A robot's pedestal stands on a plinth 620 mm square, on four M20 anchors in a 340 mm square, and carries 242 mm above it a ring 316 mm across, with a spigot of 179.9 by 6 mm, eight M10 screws on a 292 mm circle and a 6 mm dowel 112 mm from the vertical axis. At the back, 243 mm from the axis and 124 mm up, sits a connector plate 178 mm wide and 136 high (M5 screws at ±80 mm across, 0 and ±48 up); in the roof, 204 mm from the axis, a battery board of 38 by 134 mm (M3, 28 by 126 apart), 26 mm high with its cells, must lie apart from the power contacts under a lid of 54 by 166 mm (M4, 30 by 152 apart). It bears 4,200 N m of tilt and 2,400 N m of twist in a damp booth, cables loop freely inside, and we build 300 a year. Two 10 mm dowels, 262 mm to either side of the axis, place it on the plinth. Inside, a clip on an M6 screw, 178 mm in front of the axis and 100 mm up, holds the cables, and the battery leads go down to the connectors through a bush in a 10 mm hole. Earth wires need a bare M6 seat behind the connector plate, and the booth's earth an M8 thread outside.

The pedestal has to be stiff, hollow and open at three places, and its weight does no harm. That suits ductile iron, sand cast upright round a core that runs out through foot, neck and connector mouth. Outside, the flange overhangs the neck by 29 mm and would lock the pattern, as would the undersides of the connector box and of the earth boss on its side; side cores form the hollows under all three.

A cone spreads the tilt from the ring to the anchors. Its wall is 8 mm; just under the neck, 4,200 N m stresses it to about 12 MPa. The foot is 22 mm thick and 548 across, inside the plinth. The anchors lie 240 mm from the axis, under the cone's skirt, so four round scoops make room for their heads and for a spanner.

The neck flares into a 10 mm flange for the ring, with small bosses beneath that lengthen the M10 threads to 13 mm. The connector mouth is 140 by 104 mm, which leaves the plate a land of 16 mm or more all round. The battery board gets a trough of its own, 28 mm deep, with a 6 mm floor between it and the contacts.

The model, in build123d:

```python
"""Base."""

import functools
import math
from typing import NamedTuple
from build123d import *

DRAFT = 1.2
LEAD_IN = 0.8
RIM_CHAMFER, EDGE_BREAK = 1, 0.4  # cast round each milled seat, and milled on other edges that a hand meets
DOWEL_D, DOWEL_LENGTH = 6, 16
PITCHES = {2.5: 0.45, 3: 0.5, 4: 0.7, 5: 0.8, 6: 1, 8: 1.25, 10: 1.5, 12: 1.75}
UP, DOWN = Rot(0, 0, 0), Rot(180, 0, 0)  # each turns z to that side of a link
REAR = Rot(0, -90, 0)
NEAR = Rot(90, 0, 0)
CENTRE = [(0, 0)]


def polar(radius, angle):
    return radius * math.cos(math.radians(angle)), radius * math.sin(math.radians(angle))


def circle(count, diameter, start=0):
    """The spots of a bolt circle."""
    return [polar(diameter / 2, start + 360 * k / count) for k in range(count)]


def grid(xs, ys):
    return [(x, y) for x in xs for y in ys]


def stepped(*run):
    """The corners (diameter, z) of a stepped shaft or bore, from z, diameter, z, diameter, ..., z."""
    return [(run[k], z) for k in range(1, len(run), 2) for z in (run[k - 1], run[k + 1])]


class Round(NamedTuple):
    """A body of revolution about z: the corners of its outside and of its bore. Square outer edges are chamfered."""

    outside: list
    inside: list = ()
    edge: float = 0.5

    def contours(self):
        inside = list(self.inside) or [(0, self.outside[0][1]), (0, self.outside[-1][1])]
        return self.broken([inside[0], *self.outside, inside[-1]], 1), self.broken([self.outside[0], *inside, self.outside[-1]], -1)

    def broken(self, path, side):
        corners = []
        for (d0, z0), (d, z), (d1, z1) in zip(path, path[1:], path[2:]):
            before, after = Vector((d - d0) / 2, z - z0), Vector((d1 - d) / 2, z1 - z)
            if d and self.edge and abs(before.dot(after)) < 1e-6 and side * before.cross(after).Z > 0:
                size = min(self.edge, 0.4 * before.length, 0.4 * after.length)
                corners += [(d + 2 * v.X, z + v.Y) for v in (before.normalized() * -size, after.normalized() * size)]
            else:
                corners.append((d, z))
        return corners

    def section(self):
        outside, inside = self.contours()
        with BuildSketch(Plane.XZ) as half:
            Polygon(*[(d / 2, z) for d, z in dict.fromkeys(outside + inside[::-1])], align=None)
        return half.sketch


class Holes(NamedTuple):
    """Like holes in one face. The z of place points out of the face; kind is drill, tap, ream, bore or pocket."""

    place: Location
    spots: list
    d: float
    depth: float
    kind: str = "drill"
    through: bool = False
    sink: tuple = ()  # counterbore: diameter, depth
    pitch: float = 0
    drilled: float = 0  # depth of the hole drilled for a tap or a reamer

    @property
    def core(self):
        return round(self.d - (0.2 if self.kind == "ream" else self.pitch) + 1e-3, 1)

    def seats(self):
        """Where the heads of the screws bear."""
        return [self.place * Pos(x, y, -self.sink[1] if self.sink else 0) for x, y in self.spots]

    def cutter(self):
        floor = -self.depth - 0.5 * self.through
        corners = stepped(-self.drilled, self.core, floor) if self.drilled > self.depth else []
        if self.sink:
            corners += stepped(floor, self.d, -self.sink[1], self.sink[0], 0.5)
        elif self.kind == "bore":
            corners += [(self.d, floor), (self.d, -LEAD_IN), (self.d + 2 * LEAD_IN + 1, 0.5)]
        else:
            corners += stepped(floor, self.d, 0.5)
        with BuildPart() as tool:
            revolve(Round(corners, edge=0).section(), Axis.Z)
        return tool.part


def tapped(place, spots, d, depth, through=False, pitch=0, drilled=0):
    pitch = pitch or PITCHES[d]
    return Holes(place, spots, d, depth, "tap", through, (), pitch, drilled or (depth if through else depth + 3 * pitch))


def bored(place, d, depth, through=False):
    return Holes(place, CENTRE, d, depth, "bore", through)


def dowel_seat(place, spot, depth=DOWEL_LENGTH / 2):
    return Holes(place, [spot], DOWEL_D, depth, "ream", drilled=depth + 0.6)


def z_at(z):
    return Pos(0, 0, z)


FOOT_T, FOOT_R, FOOT_CORNER = 22, 274, (240, 150)
CONE_FOOT_R, CONE_TOP_R, NECK_Z, BASE_TOP, RING_D = 250, 129, 232, 242, 316
BAND_R, BAND_TOP = 245, 31  # the cone stands on a short upright band
BASE_WALL, BASE_MOUTH_R, BASE_CEILING, BASE_PILOT = 8, 234, 228, 180
SCOOP_R, SCOOP_AT = 100, 275
BOX_X, BOX_Z, BOX_SIZE, BOX_MOUTH = -243, 124, (200, 162), (140, 104)
BOX_FACE = Pos(BOX_X, 0, BOX_Z) * REAR  # its x points up
NOTCH = (20, 12, 228)  # locating slot under the front, right through the foot's rim: width, height, centre of the cutter's round end, which falls inside the opening
RING_SPOTS, RING_DOWEL, RING_BOSS = circle(8, 292, 22.5), (0, 112), 3
PLATE_SPOTS = grid((-48, 0, 48), (-80, 80))
ANCHORS = Holes(z_at(FOOT_T + 1), grid((-170, 170), (-170, 170)), 22, FOOT_T + 1, through=True, sink=(40, 3))  # for M20
FLOOR_DOWELS = Holes(DOWN, [(0, -262), (0, 262)], 10, FOOT_T, "ream", True)
ANCHOR_SEATS = Holes(z_at(FOOT_T), ANCHORS.spots, ANCHORS.sink[0], ANCHORS.sink[1] - 1)
EARTH = tapped(Pos(-218, -104, 90) * NEAR, CENTRE, 8, 14, through=True)
EARTH_LUG = (20, 20, 18)  # on the sill of the box: width, height, length; its face is milled and left bare
EARTH_LUG_THREAD = tapped(BOX_FACE * Pos((EARTH_LUG[1] - BOX_MOUTH[1]) / 2, 0, -12), CENTRE, 6, EARTH_LUG[2], True)
BASE_BORE = bored(z_at(BASE_TOP), BASE_PILOT, BASE_TOP - BASE_CEILING, True)
BASE_TOP_HOLES = [tapped(z_at(BASE_TOP), RING_SPOTS, 10, BASE_TOP - NECK_Z + RING_BOSS, True), dowel_seat(z_at(BASE_TOP), RING_DOWEL)]
BASE_BOX_HOLES = tapped(BOX_FACE, PLATE_SPOTS, 5, 11)
BASE_CLIP_THREAD = tapped(Pos(178, 0, 100) * DOWN * Rot(0, 0, 90), CENTRE, 6, 12)  # under a rib inside the cone
BASE_CLIP_RIB = (16, 50, 60)  # width, depth, height
LID_SEAT = Pos(-204, 0, 206) * Rot(0, 0, 180)
LID_SIZE = (54, 166)
LID_SPOTS = grid((-15, 15), (-76, 76))
TROUGH_SIZE, TROUGH_CORNER, TROUGH_DEPTH, TROUGH_WALL = (42, 138), 7.5, 28, 6
TROUGH_FLOOR = LID_SEAT * z_at(-TROUGH_DEPTH)
BOARD_SPOTS = grid((-14, 14), (-63, 63))
LEAD_WAY_AT, BUSH = (-9.5, -53), (7, 10, 14)  # the encoders' leads go down through board and floor; their bush: bore, seat, collar
LID_THREADS = tapped(LID_SEAT, LID_SPOTS, 4, 9)
TROUGH_HOLES = [tapped(TROUGH_FLOOR, BOARD_SPOTS, 3, TROUGH_WALL, True), Holes(TROUGH_FLOOR, [LEAD_WAY_AT], BUSH[1], TROUGH_WALL, through=True)]


def drill(*groups):
    for holes in groups:
        cutter = holes.cutter()
        with Locations([holes.place * Pos(x, y) for x, y in holes.spots]):
            add(cutter, mode=Mode.SUBTRACT)


def turn(shape, place=UP, mode=Mode.ADD):
    with BuildPart(mode=Mode.PRIVATE) as body:
        revolve(shape.section(), Axis.Z)
    add(body.part.moved(place), mode=mode)


def blend(part, radius, keep=lambda edge: True):
    """Fillets the seams that the last feature made."""
    fillet(part.edges(Select.NEW).filter_by(keep), radius)


def pad(sketch, height, radius=0):
    """A raised pad with draft. Its rim is rounded, or chamfered if it is a seat."""
    with BuildPart(mode=Mode.PRIVATE) as raised:
        extrude(sketch, height, taper=3)
        rim = raised.faces().sort_by(Axis(sketch.face().center(), sketch.face().normal_at()))[-1].edges()
        if radius:
            fillet(rim, radius)
        else:
            chamfer(rim, RIM_CHAMFER)
    add(raised.part)


def face_at(part, place):
    """The largest flat face in the plane of a place."""
    plane = Plane(place)
    return part.faces().filter_by(plane).filter_by(lambda f: abs(plane.to_local_coords(f.center()).Z) < 0.01).sort_by(SortBy.AREA)[-1]


def break_rim(part, *places, by=RIM_CHAMFER):
    for place in places:
        chamfer(face_at(part, place).outer_wire().edges(), by)


def break_mouths(holes):
    for x, y in holes.spots:
        turn(Round([(holes.d, -EDGE_BREAK), (holes.d + 2 * EDGE_BREAK + 1, 0.5)], edge=0), holes.place * Pos(x, y), Mode.SUBTRACT)


def cone_radius(z):
    return CONE_FOOT_R - (CONE_FOOT_R - CONE_TOP_R) * (z - FOOT_T) / (NECK_Z - FOOT_T)


def scoop_d(z):
    return 2 * SCOOP_R + (z - 120) / 22


def scoop(grow=0):
    """The hollow over an anchor; grown by a wall, what backs it inside."""
    floor = -60 if grow else FOOT_T - 1
    with BuildPart() as hollow:
        turn(Round([(scoop_d(z) + 2 * grow, z) for z in (floor, 200)], edge=0), Pos(SCOOP_AT, 0))
        if not grow:
            fillet(hollow.edges().sort_by(Axis.Z)[0], 20)
    return hollow.part


def box_section(x, shrink=0):
    with BuildSketch(Plane.YZ.offset(x)) as section:
        with Locations((0, BOX_Z)):
            Trapezoid(BOX_SIZE[0] + 4 - 2 * shrink, BOX_SIZE[1] - 2 * shrink, 90 - DRAFT)
        fillet(section.vertices(), 30 - shrink)
    return section.sketch


def foot_outline():
    with BuildSketch() as foot:
        with BuildLine():
            a, b = FOOT_CORNER
            for quarter in range(4):
                start, middle, end, corner = (Vector(p).rotate(Axis.Z, 90 * quarter) for p in ((a, -b), (FOOT_R, 0), (a, b), (b, a)))
                ThreePointArc(start, middle, end)
                Line(end, corner)
        make_face()
        fillet(foot.vertices(), 12)
    return foot.sketch


@functools.cache
def base_skin():
    with BuildPart() as skin:
        with BuildSketch(Plane.XZ) as cone:
            Polygon((0, -20), (cone_radius(-20), -20), (CONE_TOP_R, NECK_Z), (RING_D / 2, NECK_Z), (RING_D / 2 - 0.25, BASE_TOP), (0, BASE_TOP), align=None)
            chamfer(cone.vertices().sort_by_distance((RING_D / 2, BASE_TOP))[0], RIM_CHAMFER)
            fillet(cone.vertices().filter_by(lambda v: abs(v.X - CONE_TOP_R) < 1), 4)
        revolve(axis=Axis.Z)
        with PolarLocations(0, 4, 45):
            add(scoop(), mode=Mode.SUBTRACT)
        blend(skin, 6)
        with BuildSketch(Plane.XY.offset(-BAND_TOP)):
            Circle(BAND_R + 1)
        extrude(amount=BASE_TOP + 2 * BAND_TOP, taper=DRAFT, mode=Mode.INTERSECT)
        with BuildPart() as box:
            extrude(box_section(BOX_X), -BOX_X - 60)
            break_rim(box, BOX_FACE)
        blend(skin, 5, lambda edge: edge.center().Z > 150)
        split(bisect_by=Plane.XY.offset(FOOT_T - 2))
        with BuildPart() as foot:
            extrude(foot_outline(), FOOT_T, taper=DRAFT)
            fillet(foot.edges().group_by(Axis.Z)[-1], 2)
        with BuildSketch(Plane(LID_SEAT * z_at(-9)), mode=Mode.PRIVATE) as seat:
            RectangleRounded(LID_SIZE[0] + 3, LID_SIZE[1] + 3, 9.5)
        pad(seat.sketch, 9)
        with Locations([Pos(x, y, NECK_Z) for x, y in RING_SPOTS]):
            Cylinder(9.5, 2 * RING_BOSS)
        with Locations(EARTH.place * z_at(-3)):
            Cylinder(10, 6)
    return skin.part


def earth_lug(stock=0):
    width, height, length = EARTH_LUG
    with BuildPart() as lug:
        with Locations(EARTH_LUG_THREAD.place * Pos(height / 2, 0, stock)):
            Box(2 * height + 2, width, length + stock, align=(Align.MAX, Align.CENTER, Align.MAX))
    return lug.part


def trough_outline(shrink=0):
    with BuildSketch() as outline:
        RectangleRounded(*(side - 2 * shrink for side in TROUGH_SIZE), TROUGH_CORNER)
    return outline.sketch


@functools.cache
def base_room():
    """The core: the inside of the cone and of the connector box, running out through their three mouths."""
    slope = cone_radius(0) - cone_radius(1)
    inner = lambda z: cone_radius(z) - BASE_WALL * math.hypot(1, slope)
    knee = FOOT_T + (inner(FOOT_T) - BASE_MOUTH_R) / slope
    neck = BASE_PILOT / 2 - 3
    with BuildPart() as room:
        with BuildSketch(Plane.XZ) as half:
            Polygon((0, -40), (BASE_MOUTH_R, -40), (BASE_MOUTH_R, knee), (inner(BASE_CEILING), BASE_CEILING), (neck, BASE_CEILING), (neck - 2, BASE_TOP + 30), (0, BASE_TOP + 30), align=None)
            fillet(half.vertices().filter_by(lambda v: abs(v.X - inner(BASE_CEILING)) < 1), 6)
        revolve(axis=Axis.Z)
        with PolarLocations(0, 4, 45):
            add(scoop(BASE_WALL), mode=Mode.SUBTRACT)
        extrude(box_section(BOX_X + 17, BASE_WALL + 2), 140)
        with BuildSketch(Plane.YZ.offset(BOX_X - 20)):
            with Locations((0, BOX_Z)):
                RectangleRounded(*BOX_MOUTH, 10)
        extrude(amount=40)
        add(earth_lug(), mode=Mode.SUBTRACT)
        with BuildPart(mode=Mode.SUBTRACT) as trough:
            with Locations(TROUGH_FLOOR * z_at(-TROUGH_WALL)):
                Box(TROUGH_SIZE[0] + 2 * TROUGH_WALL, BOX_SIZE[0], TROUGH_DEPTH, align=(Align.CENTER, Align.CENTER, Align.MIN))
            fillet(trough.edges().filter_by(Axis.Y).group_by(Axis.Z)[0], 3)
        with Locations(BASE_CLIP_THREAD.place * Pos(0, BASE_CLIP_RIB[0] / 2)):
            Box(*BASE_CLIP_RIB, align=(Align.CENTER, Align.MAX, Align.MAX), mode=Mode.SUBTRACT)
    return room.part


def base_mouth(grow=0, z=0):
    """The opening in the foot, between the backs of the scoops."""
    with BuildSketch(Plane.XY.offset(z)) as mouth:
        Circle(BASE_MOUTH_R + grow)
        with PolarLocations(SCOOP_AT, 4, 45):
            Circle(scoop_d(0) / 2 + BASE_WALL - grow, mode=Mode.SUBTRACT)
    return mouth.sketch


with BuildPart() as base:
    add(base_skin())
    break_rim(base, DOWN, by=EDGE_BREAK)
    add(base_room(), mode=Mode.SUBTRACT)
    loft([base_mouth(EDGE_BREAK), base_mouth(-EDGE_BREAK, 2 * EDGE_BREAK)], ruled=True, mode=Mode.SUBTRACT)
    width, height, end = NOTCH
    with BuildSketch():
        with Locations((end + 40, 0)):
            SlotOverall(100, width)
    extrude(amount=height, mode=Mode.SUBTRACT)
    extrude(trough_outline().moved(TROUGH_FLOOR), TROUGH_DEPTH, mode=Mode.SUBTRACT)
    drill(BASE_BORE, *BASE_TOP_HOLES, BASE_BOX_HOLES, ANCHORS, FLOOR_DOWELS, EARTH, EARTH_LUG_THREAD, BASE_CLIP_THREAD, LID_THREADS, *TROUGH_HOLES)
    break_mouths(ANCHOR_SEATS)

result = base.part
```
